We are making an air massage mitt, and this is the outer skin over one side of the hand. With a flat liner behind it, it forms an airtight chamber that swells and presses on the hand.

Datum: the middle of the cuff edge, y to the fingertips. The liner is 290 mm long and 174 mm wide, with a round top of 87 mm radius. It narrows to 125 mm at the cuff, where the edge bows out by 12 mm between corners of 8 mm radius, and is 0.5 mm thick, with a weldable coating on the side that faces this skin. The joint round the edge may take 5 mm, because the hand needs the rest. The chamber must end 32 mm from the cuff, so that the wrist is not squeezed.

Air enters through an elbow with a 16 mm flange and a 6 mm bore, welded on at (-38, 111). Pressure is limited to 25 kPa. It is pumped up and emptied for half an hour at a time, several times a day. 20,000 a year.

The skin must hold air, fold softly and weld to the liner, so I use nylon coated on both sides, 0.5 mm thick like the liner, coating to coating. The outer coating takes the elbow's weld.

The chamber is 164 mm wide when flat and swells to a radius of about 164 / π = 52 mm. At 25 kPa the cloth pulls at 1.3 N/mm, or 2.6 MPa in the sheet. A flat rim 5 mm wide takes the weld all round. Below y = 32 the skin stays flat, and a weld 5 mm wide along the chamber's lower edge, from y = 27 to 32 in the middle, closes the chamber before the wrist.

The cloth is stretched over a pad and then trimmed to the liner's outline. This gives the chamber a standing height of 5 mm with sloping, rounded edges. Air can spread from the inlet at once, where two flat sheets would cling together.

A 6 mm hole at (-38, 111) matches the elbow's bore and leaves a ring 5 mm wide under its flange for welding.

The part in CadQuery (millimetres):

```python
"""Mitt front."""

import math
import cadquery as cq

MITT_L, MITT_W, MITT_CUFF, MITT_BULGE, MITT_CORNER = 290, 174, 125, 12, 8  # 230 round inside the cuff, for a hand of 215
MITT_LAND, CHAMBER_Y = 5, 32  # the flat, welded rim, and the weld across the cuff at which a chamber ends
MITT_SHEET, MITT_PUFF, MITT_SLOPE, MITT_ROUND = 0.5, 5, 65, 20
INLET_AT = (-38, 111)
INLET_HOLE = 6

radius = MITT_W / 2
centre = MITT_L - radius
corner = (MITT_CUFF / 2, MITT_BULGE)
reach = (corner[0], corner[1] - centre)
tangent = math.atan2(reach[1], reach[0]) + math.acos(radius / math.hypot(*reach))


def mitt_sheet():
    x, y = radius * math.cos(tangent), centre + radius * math.sin(tangent)
    return (
        cq.Workplane("XY")
        .moveTo(x, y)
        .threePointArc((0, MITT_L), (-x, y))
        .lineTo(-corner[0], corner[1])
        .threePointArc((0, 0), corner)
        .close()
        .extrude(MITT_SHEET)
        .edges("|Z")
        .edges("<Y")
        .fillet(MITT_CORNER)
    )


def chamber_outline(inset):
    r = radius - inset
    x, y = r * math.cos(tangent), centre + r * math.sin(tangent)
    end_y = CHAMBER_Y + inset - MITT_LAND
    end_x = (r - (end_y - centre) * math.sin(tangent)) / math.cos(tangent)
    return (
        cq.Sketch()
        .arc((x, y), (0, centre + r), (-x, y))
        .segment((-end_x, end_y))
        .segment((end_x, end_y))
        .close()
        .assemble()
        .vertices("<Y")
        .fillet(1.5 * MITT_ROUND - inset)
        .reset()
    )


def cushion(under):
    """One chamber of the mitt, so far under its skin."""
    inset = MITT_LAND + under * math.tan(math.radians(45 - MITT_SLOPE / 2))
    return (
        cq.Workplane("XY")
        .workplane(offset=MITT_SHEET - under)
        .placeSketch(chamber_outline(inset))
        .extrude(MITT_PUFF, taper=MITT_SLOPE)
        .faces(">Z")
        .edges()
        .fillet(MITT_ROUND - under)
    )


hand = 1

inlet = (
    cq.Workplane("XY")
    .workplane(offset=-1)
    .center(hand * INLET_AT[0], INLET_AT[1])
    .circle(INLET_HOLE / 2)
    .extrude(MITT_SHEET + MITT_PUFF + 2)
)

result = mitt_sheet().union(cushion(0)).cut(cushion(MITT_SHEET)).cut(inlet)
```
